- Four of these carry the lower half of a robot's two side covers, one near each end of a cover. A technician lifts the cover off upward without tools at this point.
- Datum: the floor under the wheel axle's middle; x outward, y along the robot, in mm.
- The frame offers a level steel shelf at z 134 that ends at x 200. On it stands a fixed peg at x 192, y 152: a round head, 7 in diameter and 4 high. The other three places are mirror images.
- The cover is ABS. Its inner face is an upright curve of radius 3,697, at x 216.8 beside the peg.
- Along y, the cover's length may vary by 1 or 2.
- Sideways load: 50 N.
- 1,200 a year.

The lug has to bridge from the cover's inner face to the peg, and it must stay on the cover. Cut from 8 mm ABS sheet, it can be glued to the ABS cover with solvent cement, and a router gives its edge the cover's curve. A laser would melt and char the glued edge of ABS this thick, and its fumes are poisonous. The joint is 60 mm long and 8 mm high.

A slot drops over the peg. It is 7.4 mm wide, so the cover has 0.2 mm of play each way in x and its face stays in line. Along y it is 11 mm long and lets the cover's length vary by 2 mm either way. The lug lies flat on the shelf, and the 4 mm head disappears in its thickness; raising the cover 5 mm frees it.

Between slot and inner edge 4.3 mm remain. The 50 N bend that strip, 11 mm long, with about 3 MPa. The lug is flat and has no upper side, so turned over it fits the mirrored places too.

CAD program (FreeCAD, mm):

```python
"""Cover lug. It drops over a peg on the frame's shelf, so that the side cover lifts off the standing robot.

x and y are the robot's; z = 0 is the top of the shelf, 134 above the floor.
"""

import math

import FreeCAD as App
import Part
from FreeCAD import Vector

SIDE_X = 222.5
SIDE_R = 3700
SIDE_WALL = 2.6
RAIL_X = 184
RAIL_T = 8
RAIL_HOLE = (192, 152)
COVER_LUG_L = 60
LUG_SLOT = (11, 7.4)


def cover_ledge(y, length):
    # The outline of a ledge that is glued to the inside of a side cover
    y0, y1 = y - length / 2, y + length / 2
    radius = SIDE_R - SIDE_WALL - 0.05
    circle = Part.Circle(Vector(SIDE_X - SIDE_R, 0, 0), Vector(0, 0, 1), radius)
    a0, a1 = math.asin(y0 / radius), math.asin(y1 / radius)
    low, high = Vector(RAIL_X, y0, 0), Vector(RAIL_X, y1, 0)
    return Part.Face(Part.Wire([
        Part.LineSegment(low, circle.value(a0)).toShape(),
        circle.toShape(a0, a1),
        Part.LineSegment(circle.value(a1), high).toShape(),
        Part.LineSegment(high, low).toShape(),
    ]))


def slot(x, y, length, width):
    # A slot along y
    r = width / 2
    h = length / 2 - r
    a, b = Vector(x + r, y - h, 0), Vector(x + r, y + h, 0)
    c, d = Vector(x - r, y + h, 0), Vector(x - r, y - h, 0)
    return Part.Face(Part.Wire([
        Part.LineSegment(a, b).toShape(),
        Part.Arc(b, Vector(x, y + length / 2, 0), c).toShape(),
        Part.LineSegment(c, d).toShape(),
        Part.Arc(d, Vector(x, y - length / 2, 0), a).toShape(),
    ]))


lug = cover_ledge(RAIL_HOLE[1], COVER_LUG_L).extrude(Vector(0, 0, RAIL_T))
lug = lug.cut(slot(*RAIL_HOLE, *LUG_SLOT).extrude(Vector(0, 0, RAIL_T)))

result = lug
Part.show(result)
```
